When a duct cutter is released, an extension spring swings its blade open, and this stud is where the spring pulls on the blade. It fixes in a 3 mm hole through the hardened 3 mm blade; measured from the blade's mid-plane, the spring's 0.6 mm wire hook, 3.8 mm across inside, is centred 4.45 mm in front, and the housing's inner face is 7.5 mm away at the front and no nearer at the rear. The blade runs in a 3.4 mm slot, so it can shift 0.2 mm to the front or rear, and the stud with it. The spring pulls with up to 11 N as the blade swings through 108°, its hook is dropped on from the front at assembly and must not come off once the housing is closed, and 20,000 studs are needed a year.

The load is small, so the shape is ruled by keeping the hook in place. A soft C10C steel stud is cold headed, its neck is rolled, and it is zinc plated. Its soft tail is then riveted over to 4.4 mm behind the hard blade.

A 4.2 mm collar seats on the blade's front face and is wider than the hook's 3.8 mm opening, so the hook rests on it. The collar ends at 4.15 mm, just under the wire. Above it is a 2.8 mm neck, 0.8 mm long, for the 0.6 mm wire.

The 3.5 mm head lets the hook drop over it. It ends at 7.2 mm, which leaves 0.3 mm to the housing with the blade central, and between 0.1 and 0.5 mm as the blade shifts. That is always less than the wire's thickness, so the closed housing bars the hook's way off. A head that ended at 7 mm would leave 0.7 mm with the blade shifted to the rear, 0.1 mm more than the wire needs to pass. The neck is only 0.35 mm deep a side, a tenth of the head's diameter, which suits rolling.

The model, in FreeCAD:

```python
"""Spring stud. Riveted through the blade, up to its collar."""

import FreeCAD as App
import Part
from FreeCAD import Vector

BLADE_T = 3
STUD_D = 3
STUD_NECK = 2.8
STUD_HEAD = 3.5
STUD_TOP = 7.2  # the gap to the housing stays under the wire's thickness
RIVET_D = 4.4
RIVET_T = 0.8
COLLAR_D = 4.2
BLADE_SPRING_WIRE = 0.6
BLADE_SPRING_Z = 4.45
COLLAR_Z, NECK_TOP = BLADE_SPRING_Z - BLADE_SPRING_WIRE / 2, BLADE_SPRING_Z + BLADE_SPRING_WIRE / 2 + 0.2


def turned(points):
    """A round piece from its (r, z) outline."""
    outline = Part.makePolygon([Vector(r, 0, z) for r, z in [*points, points[0]]])
    return Part.Face(outline).revolve(Vector(0, 0, 0), Vector(0, 0, 1), 360)


def stud_outline(tail, shank=STUD_D):
    """The stud's half section, from its tail up: shank, collar, the neck for the spring's hook, and a head that the hook passes."""
    steps = [(shank, BLADE_T / 2), (COLLAR_D, BLADE_T / 2), (COLLAR_D, COLLAR_Z), (STUD_NECK, COLLAR_Z), (STUD_NECK, NECK_TOP), (STUD_HEAD, NECK_TOP), (STUD_HEAD, STUD_TOP)]
    return [*tail, *[(d / 2, z) for d, z in steps], (0, STUD_TOP)]


z = -BLADE_T / 2

stud = turned(stud_outline([(0, z - RIVET_T), (RIVET_D / 2, z - RIVET_T), (RIVET_D / 2, z), (STUD_D / 2, z)]))
rim = [e for e in stud.Edges if isinstance(e.Curve, Part.Circle) and abs(e.Curve.Center.z - (z - RIVET_T)) < 1e-6]
result = stud.makeFillet(0.6, rim)

Part.show(result)
```
